This part joins a depth gauge's foot to its sliding head, guides the head and carries the measuring scale. 10,000 are needed a year, for wet and gritty use. Datum: x from the mouth of the foot's socket, y from the centre line, z from the beam's back.

- Socket: 15.55 x 3.3 mm, corners R1, 9 mm deep. Two M2 screws enter from the back at x -4.5, y ±5.
- Head: its channel takes a section 15.5 x 3.2 mm and has sharp inner corners. Its lips reach over the front to 6.6 mm from the centre line. A lock squeezes the edges with up to 375 N.
- Scale: a strip 93 x 12.5 x 0.8 mm with a 0.1 mm film, whose top must lie at z 3.75.
- Probe: 1.5 mm across, axis at z 0.8; it grows to 1.6 mm just before its flat tail, which is 3.14 mm wide. Screw heads 2.8 mm wide travel with it and reach z 1.44.
- Stop: an M2 screw with a 3.5 mm head at x 90, y -5 takes 100 N.

The edges are both guide and clamping face, so they must be hard and resist rust. The beam is 420 stainless bar, sawn, milled, tapped, hardened and ground. It is 102 mm long: 93 mm for the scale and 9 mm in the socket.

A groove 4.8 x 1.8 mm in the back clears the moving screw heads by 1 mm a side and 0.36 mm in depth. The probe itself comes nearer: its tail clears by 0.83 mm a side, its round part by 0.2 mm in depth. A recess 12.7 x 0.35 mm in the front locates the scale and sets its height. The web between them is 1.05 mm; sinking the strip's full 0.8 mm would leave 0.6 mm. Both cuts run right through, so a cutter passes without stopping.

The edges have 0.3 mm chamfers to clear the channel's corners. On the tang these grow to 1 mm, which clears the socket's radii. Three M2 holes take the foot's screws and the stop.

The model, in OpenSCAD:

```openscad
// Beam. x runs from the foot's measuring face, so the mouth of the socket lies at x 20.

$fn = 96;

BASE_H = 20;
BEAM_END = 113;
BEAM_W = 15.5;
BEAM_T = 3.2;
BEAM_EDGE = 0.3;
TANG = 9;
TANG_EDGE = 1;
RECESS_W = 12.7;
RECESS_D = 0.35;
GROOVE_W = 4.8;
GROOVE_D = 1.8;
GROOVE_R = 0.75;
BASE_SCREWS = [[15.5, 5], [15.5, -5]];
STOP_AT = [110, -5];
M2 = 2;
BEAM_L = BEAM_END - BASE_H + TANG;
eps = 0.01;

// extrudes a y-z profile along x, from x0 on
module along_x(x0, length) {
    translate([x0, 0, 0])
        rotate([90, 0, 90])
            linear_extrude(length)
                children();
}

module groove() {
    offset(r = GROOVE_R)
        offset(delta = -GROOVE_R)
            square([GROOVE_W, 2 * GROOVE_D], center = true);
}

module recess() {
    translate([0, BEAM_T])
        square([RECESS_W, 2 * RECESS_D], center = true);
}

// the tang's edges clear the corners of the mortise
module tang_edges() {
    along_x(TANG_EDGE / 2, BASE_H)
        for (y = [-BEAM_W / 2, BEAM_W / 2], z = [0, BEAM_T])
            translate([y, z])
                circle(r = TANG_EDGE, $fn = 4);
}

module profile() {
    difference() {
        // clears the corners of the slider's ground ways
        translate([0, BEAM_T / 2])
            hull() {
                square([BEAM_W - 2 * BEAM_EDGE, BEAM_T], center = true);
                square([BEAM_W, BEAM_T - 2 * BEAM_EDGE], center = true);
            }
        groove();
        recess();
    }
}

module beam() {
    difference() {
        along_x(BEAM_END - BEAM_L, BEAM_L)
            profile();
        tang_edges();
        for (p = [each BASE_SCREWS, STOP_AT])
            translate([p.x, p.y, -eps])
                cylinder(d = M2, h = BEAM_T + 2 * eps);
    }
}

beam();
```
